Gripping pads for small air grippers, four to a robot and so 800 a year. Each gripper has two steel jaws that swing from closed to 90° open. Datum is a jaw's pivot. The jaw is 12 mm wide, 9 mm thick and 46 mm long, with two M4 clearance holes at 30 and 40 mm from the pivot. When closed, its inner face stands 8.5 mm from the gripper's middle plane, and that is your room. The gripper's body ends 10 mm beyond the pivot. The screws come through the jaw from outside, M4 × 16. Each jaw turns with 2.3 N m, and the pair picks up parts of up to half a kilo, often machined faces that shouldn't be marked. Users will want to file or replace these.

The pad should be easy to file or replace, so I mill it from 6061-T6 flat bar and anodise it. The anodised skin is hard, so whether it marks fine faces is still to be tested.

It is 8 mm thick. In 8.5 mm of room that leaves 0.5 mm to the middle plane, so a closed pair stands 1 mm apart and full force still reaches thin parts. The M4 threads go right through. A 16 mm screw in a 9 mm jaw enters 7 mm, so its end stays 1 mm below the gripping face.

The pad is 24 mm wide, twice the jaw, to steady a part, and 36 mm long, from 22 to 58 mm beyond the pivot. That starts 12 mm clear of the gripper's body. At the tip the jaw presses with 2.3 / 0.058 = 40 N. The 12 mm that overhang the jaw then see about 2 MPa. Two screws 10 mm apart keep the pad from turning.

The jaws swing, so the flat faces are parallel only when closed, 1 mm apart. With square ends, a 10 mm part would be held on the pads' rear edges, with each tip 7 mm off it, and those edges can mark a machined face. So I round the rear 5 mm of the gripping face to a 10 mm radius, which ends 1 mm short of the first thread. The round serves until the jaws are 30° open, and a 25 mm part opens them 26°. Over 25 mm the bare jaw can touch a part first, so that is the limit for fine faces. On a 10 mm part each round presses with 2.3 / 0.027 = 85 N along a 24 mm line. That makes about 80 MPa on steel and less on aluminium, too little to dent a steel or 6061-T6 face.

A line steadies a part less than a flat face does. Users who run one thickness can file the gripping face to a taper that lies flat on it. For 10 mm that is 4.4°, from 8 mm thick at the tip to 5.2 mm at the rear, with the screws shortened to 14 mm so that they stay below the face.

CAD program (FreeCAD, mm):

```python
"""Finger. The origin is the middle of the gripping face, 40 mm beyond the jaw's pivot; x runs toward the tip, z toward the jaw."""

import FreeCAD as App
import Part
from FreeCAD import Vector

FINGER = (8, 24, 36)
REAR_ROUND = (10, 5)  # radius at the gripping face's rear end, and the length of face that it takes

thickness, width, length = FINGER

FINGER_POINTS = [(0, 0), (10, 0)]
FINGER_HOLES = [Part.makeCylinder(4 / 2, thickness + 1, Vector(x - 10, y, -0.5)) for x, y in FINGER_POINTS]

pad = Part.makeBox(length, width, thickness + 1, Vector(-length / 2, -width / 2, -1))
pad = pad.makeFillet(2, [e for e in pad.Edges if e.BoundBox.ZLength > thickness])

# Side view (x, z), larger than the pad except at the gripping face: an opened jaw holds a part on the round, not on an edge
rear = REAR_ROUND[1] - REAR_ROUND[0] - length / 2
side = Part.makeBox(length - rear, 2 * width, length, Vector(rear, -width, 0))
rear_edge = [e for e in side.Edges if abs(e.CenterOfMass.x - rear) < 1e-3 and abs(e.CenterOfMass.z) < 1e-3]
side = side.makeFillet(REAR_ROUND[0], rear_edge)

piece = pad.common(side).cut(FINGER_HOLES)

result = piece.removeSplitter()
Part.show(result)
```
